An interlock bar slides up and down inside a breaker's housing when the pedal is pressed. Two studs on the side wall guide it and end its travel. Please design the stud; we use 300 a year.

Distances start at the wall's inner face. The wall is 4 mm thick and has a 9 mm hole for each stud. A loose spacer ring lies against it, 8.8 mm long, with a 12.2 mm bore. The bar is 5 mm thick and runs between 9 and 14 mm. It has an upright slot for each stud, 12.3 mm wide and 72 mm long overall. The bar must travel 60 mm, stop against the studs at both ends, and not come off them.

One stud may have to take the whole 500 N of a foot on the pedal. The studs are fitted from inside the housing, and the wall's outside can be reached.

The slot fixes the shank. 72 mm less 60 mm of travel leaves 12 mm, which also runs in the 12.3 mm width with 0.3 mm of play.

The shank is 14.2 mm long. Spacer and bar together take 13.8 mm, so the bar keeps 0.4 mm of side play when the stud is tight against the wall. A 19 mm hexagon head, 3.8 mm thick, overlaps the slot by over 3 mm on each side and keeps the bar on.

The stud is tapped M8 right through, for a bolt from outside the wall. This leaves 2 mm of metal round the thread. A round head would give no hold against turning while that bolt is tightened. So the head is left from hexagon bar, for a spanner inside the housing.

A 500 N push at the bar's middle, 11.5 mm from the wall, gives 5.75 N m. Over the hollow shank's modulus of 136 mm³ that is 42 MPa. Such a low stress allows free-cutting steel, which suits a small part that is all turning and tapping. It is zinc plated.

The model, in OpenSCAD:

```openscad
// Bar stud.

$fn = 96;

BAR_X = [256, 261];
HOUSING_HALF = 274;
HOUSING_T = 4;
WALL = HOUSING_HALF - HOUSING_T;
eps = 0.01;

module holes(span, d) {
    translate([0, 0, span[0] - eps])
        cylinder(d = d, h = span[1] - span[0] + 2 * eps);
}

// A profile of [r, z], revolved about z.
module turned(profile) {
    rotate_extrude()
        polygon(profile);
}

// A two-step shaft along z with chamfered ends; each step is [diameter, where it ends].
module shaft(start, first, last, lead = 0.5) {
    r1 = first[0] / 2;
    r2 = last[0] / 2;
    turned([
        [0, start],
        [r1 - lead, start],
        [r1, start + lead],
        [r1, first[1]],
        [r2, first[1]],
        [r2, last[1] - lead],
        [r2 - lead, last[1]],
        [0, last[1]]
    ]);
}

difference() {
    // The head is left from hexagon bar, 19 across flats; turning only breaks its corners.
    intersection() {
        shaft(0, [12, WALL - BAR_X[0] + 0.2], [22, WALL - BAR_X[0] + 4]);
        cylinder(d = 19 / cos(30), h = 40, center = true, $fn = 6);
    }
    holes([0, 20], 8);
}
```
